On top of a 50 mm square mast sits a hollow beam that carries two rope sheaves, and this is its right half, meeting the left half in the mast's mid-plane. From the mast's axis at the height of two 12 mm fitted bolts, at x ±12, the sheaves' 17 mm axles are at x −181 and 85, z 47; the sheaves are 78 mm across, fill 50.6 mm between the halves with their spacers, and have guards fixed by M6 screws 30 mm from each axle toward the mast. Carriage plates 61 mm apart pass outside the beam, and spacers on the carriage strike its underside at x −50 as an end stop; a stalled winch loads the whole beam with 11 kN downward and 600 N m rearward on the bolts, outdoors, and 150 are needed a year.

The two bolts decide the material. Half the load gives 300 N m / 24 mm + 2.75 kN = 15 kN on the worse one. In a 4 mm wall that is 15,300 / (12 × 4) = 320 MPa of bearing pressure, under S355's yield. The holes are 12.1 mm, drilled through both halves after welding so that both bolts bear.

Four millimetres is also what fits: the inner face is at 25.5 mm for the sheaves, the outer at 29.5 mm, and the carriage passes 1 mm away.

The finished channel is 51 mm wide inside and up to 109 mm deep, too narrow for a folding punch. So each half is laser cut, folded once and welded to the other along the top. That top clears the sheaves by 1 mm and keeps rain off them.

The web is 113 mm deep at the mast, where bending is greatest, and tapers toward both ends. The sloping rear edge meets the carriage's spacers.

The part in OpenSCAD (millimetres):

```openscad
// Right beam. Half of the top beam, from the mast's axis at the beam's top, 91 mm above the two bolts.

$fn = 96;

CLEAR_6 = 6.6;  // clearance hole for M6
GROMMET_HOLE = 10;
BEAM_TOP = 2076;
BEAM_REAR = -222;
BEAM_FRONT = 133;
BEAM_T = 4;
BEAM_IN = 25.5;
BEAM_LOW = 1963;
BEAM_KNEE_X = -27;
BEAM_REAR_LOW = 2021;
BEAM_FRONT_LOW = 2027;
BEAM_OUT = BEAM_IN + BEAM_T;
BEAM_BOLTS_X = [-12, 12];
BEAM_BOLT_Z = 1985;
BEAM_BOLT_HOLE = 12.1;  // fitted shoulder screws
SHEAVES_X = [-181, 85];
SHEAVE_Z = 2032;
GUARD_OFF = 30;
BEAM_LEAD_AT = [-118, 2037];  // the rear sheave's axle measures the rope's pull, and its lead goes in by this hole of the left half; the right half is cut alike
BEARING = [17, 40, 12, 24.4];  // 6203
GUARDS_X = [SHEAVES_X[0] + GUARD_OFF, SHEAVES_X[1] - GUARD_OFF];
eps = 0.1;

function at(x, z, r = 0) = [x, z - BEAM_TOP, r];
function xy(c) = [c[0], c[1]];
function unit(v) = v / norm(v);

// The points of one corner p between a and b, rounded by r
function corner(a, p, b, r) =
    r == 0 ? [p] :
    let (
        u = unit(a - p),
        v = unit(b - p),
        half = acos(u * v) / 2,
        centre = p + unit(u + v) * r / sin(half),
        start = p + u * r / tan(half) - centre,
        from = atan2(start[1], start[0]),
        sweep = -sign(u[0] * v[1] - u[1] * v[0]) * (180 - 2 * half),
        n = ceil($fn * abs(sweep) / 360)
    )
    [for (i = [0:n]) centre + r * [cos(from + sweep * i / n), sin(from + sweep * i / n)]];

// A flat outline through [x, y, radius], with radius 0 for a sharp corner
module shaped(corners) {
    n = len(corners);
    polygon([
        for (i = [0:n - 1])
            each corner(xy(corners[(i + n - 1) % n]), xy(corners[i]), xy(corners[(i + 1) % n]), corners[i][2])
    ]);
}

module holes(d, centres) {
    for (c = centres)
        translate(xy(c)) circle(d = d);
}

// A rounded rectangle that hangs down from the given top
module hanging(width, height, r, top = 0) {
    translate([0, top - height / 2])
        offset(r = r) square([width - 2 * r, height - 2 * r], center = true);
}

module channel() {
    height = 4 * (BEAM_TOP - BEAM_LOW);
    translate([BEAM_REAR - eps, 0, 0])
        rotate([90, 0, 90])
            linear_extrude(BEAM_FRONT - BEAM_REAR + 2 * eps)
                difference() {
                    hanging(2 * BEAM_OUT, height, 2 * BEAM_T);
                    hanging(2 * BEAM_IN, height, BEAM_T, -BEAM_T);
                }
}

module side() {
    difference() {
        shaped([
            at(BEAM_REAR, BEAM_TOP),
            at(BEAM_REAR, BEAM_REAR_LOW, 4),
            at(BEAM_KNEE_X, BEAM_LOW, 20),
            at(88, BEAM_LOW, 18),
            at(110, BEAM_FRONT_LOW, 4),
            at(BEAM_FRONT, BEAM_FRONT_LOW, 4),
            at(BEAM_FRONT, BEAM_TOP)
        ]);
        holes(BEARING[0] + 0.3, [for (x = SHEAVES_X) at(x, SHEAVE_Z)]);
        holes(BEAM_BOLT_HOLE, [for (x = BEAM_BOLTS_X) at(x, BEAM_BOLT_Z)]);
        holes(CLEAR_6, [for (x = GUARDS_X) at(x, SHEAVE_Z)]);
        holes(GROMMET_HOLE, [at(BEAM_LEAD_AT[0], BEAM_LEAD_AT[1]), at(-7, 2040)]);
        holes(16, [at(-90, 2021), at(68, 1983)]);
        holes(32, [at(25, 2012)]);
        hull() holes(26, [at(-45 - 7, 2012), at(-45 + 7, 2012)]);
    }
}

// Two folded halves are welded along the top, as no punch reaches into so deep a channel
intersection() {
    channel();
    rotate([90, 0, 0]) linear_extrude(BEAM_OUT + eps) side();
}
```
